Design the grip of a paint gun, which is also its paint pipe: 248 bar, 372 at proof. Measure down from the rim of the body's socket.

Above the rim the socket is tapped M16x1.5 from 3.5 to 21.7 mm. At its floor, 24 mm up, lies a soft PTFE ring, 3 mm long, with a conical mouth of 11.4 to 13.4 mm. Your end must seal on it, tightened by hand, and be able to follow it up to 1 mm as it sets. The rim has a recess 22.3 mm wide and 1 mm deep.

A filter, up to 9.5 mm across, hangs inside to 74 mm. At the foot, 103 mm down, a swivel screws in with an M14x1 spigot 15.7 mm long. Its O-ring, 10 mm inside and 13 mm outside, needs a flat floor at 82.5 mm.

The hose may pull 150 N sideways at 141 mm. Both joints must conduct. Keep it light and cheap; 20,000 a year.

Pipe and grip are one piece of 6061-T6: a hollow extrusion, 24 mm across with 24 flutes, sawn and turned at both ends. The flutes come free with the section, so no separate grip is needed. It is anodised, with both threads left bare to conduct.

The bore is 10 mm, which clears the filter. At the neck's thread root, about 14.2 mm, proof pressure gives 110 MPa of hoop stress. The hose's pull gives about 22 N m at the first thread, or about 100 MPa of bending across its root.

The top ends in a cone that wedges about 0.3 mm into a new seal. Nothing else stops the handle: its 22 mm collar ends level with the rim and can sink 1 mm into the recess as the seal sets. The cone runs on to 14 mm behind the ring and shuts it in.

At the foot, the 13 mm bore stops at 82.5 mm for the O-ring. Two flats, 21 mm apart, take a spanner.

CAD program (OpenSCAD, mm):

```openscad
// Handle. z runs down from the rim of the body's socket, so the model stands with its foot on top.

$fn = 96;

SOCKET_THREAD = [16, 1.5];
FOOT_THREAD = [14, 1];
SOCKET_L = 24;
HANDLE_D = 24;
HANDLE_L = 103;
COLLAR_D = 22;
COLLAR_L = 14;
FOOT_D = 18.5;
FOOT_L = 8.5;
FLUTES = [HANDLE_D, 11.3, 1.6, 24];  // outside, root radius, flute radius, count
FLAT_AF = 21;
FLAT_L = 16;
HANDLE_BORE = 10;
FOOT_TAP = 17.5;
FOOT_DRILL = 20.5;
SEAL_L = 3;
WEDGE = 0.3;  // tightened by hand, the handle's cone beds so far into a new seal
CONE_D = 14;  // the cone runs on behind the seal and shuts it in
eps = 0.01;

function core_d(thread) = thread[0] - thread[1];

HANDLE = [
    [11.6, 1.65 - WEDGE - SOCKET_L],
    [CONE_D, SEAL_L + 0.45 - WEDGE - SOCKET_L],
    [CONE_D, SEAL_L + 1.2 - SOCKET_L],
    [SOCKET_THREAD[0], SEAL_L + 2.5 - SOCKET_L],
    [SOCKET_THREAD[0], 0],  // cone and thread
    [COLLAR_D - 2 * 0.3, 0],
    [COLLAR_D, 0.3],
    [COLLAR_D, COLLAR_L - 0.6],
    [HANDLE_D + 0.2, COLLAR_L + 0.5],
    [HANDLE_D + 0.2, HANDLE_L - FOOT_L - 0.3],
    [FOOT_D, HANDLE_L]
];

// The corners [radius, z] of a turned outline, from the axis to the axis.
function points(rows) = concat(
    [[0, rows[0][1]]],
    [for (row = rows) [row[0] / 2, row[1]]],
    [[0, rows[len(rows) - 1][1]]]
);

// Revolves an outline about z.
module turned(rows) {
    rotate_extrude()
        polygon(points(rows));
}

// The room of a hole from the handle's foot end.
module drilled(d, depth) {
    translate([0, 0, HANDLE_L - depth])
        cylinder(d = d, h = depth + eps);
}

// A bar with hollow flutes.
module fluted(d, root, radius, count) {
    linear_extrude(height = 2 * HANDLE_L, center = true)
        difference() {
            circle(d = d);
            for (i = [0 : count - 1])
                rotate(i * 360 / count)
                    translate([root + radius, 0])
                        circle(r = radius);
        }
}

module flats() {
    for (side = [-1, 1])
        translate([side * (FLAT_AF / 2 + 2), 0, HANDLE_L - FLAT_L / 2])
            cube([4, HANDLE_D, FLAT_L], center = true);
}

module handle() {
    difference() {
        intersection() {
            turned(HANDLE);
            fluted(FLUTES[0], FLUTES[1], FLUTES[2], FLUTES[3]);
        }
        flats();
        drilled(HANDLE_BORE, HANDLE_L + SOCKET_L);
        drilled(core_d(FOOT_THREAD), FOOT_DRILL);
        drilled(FOOT_THREAD[0], FOOT_TAP);
    }
}

handle();
```
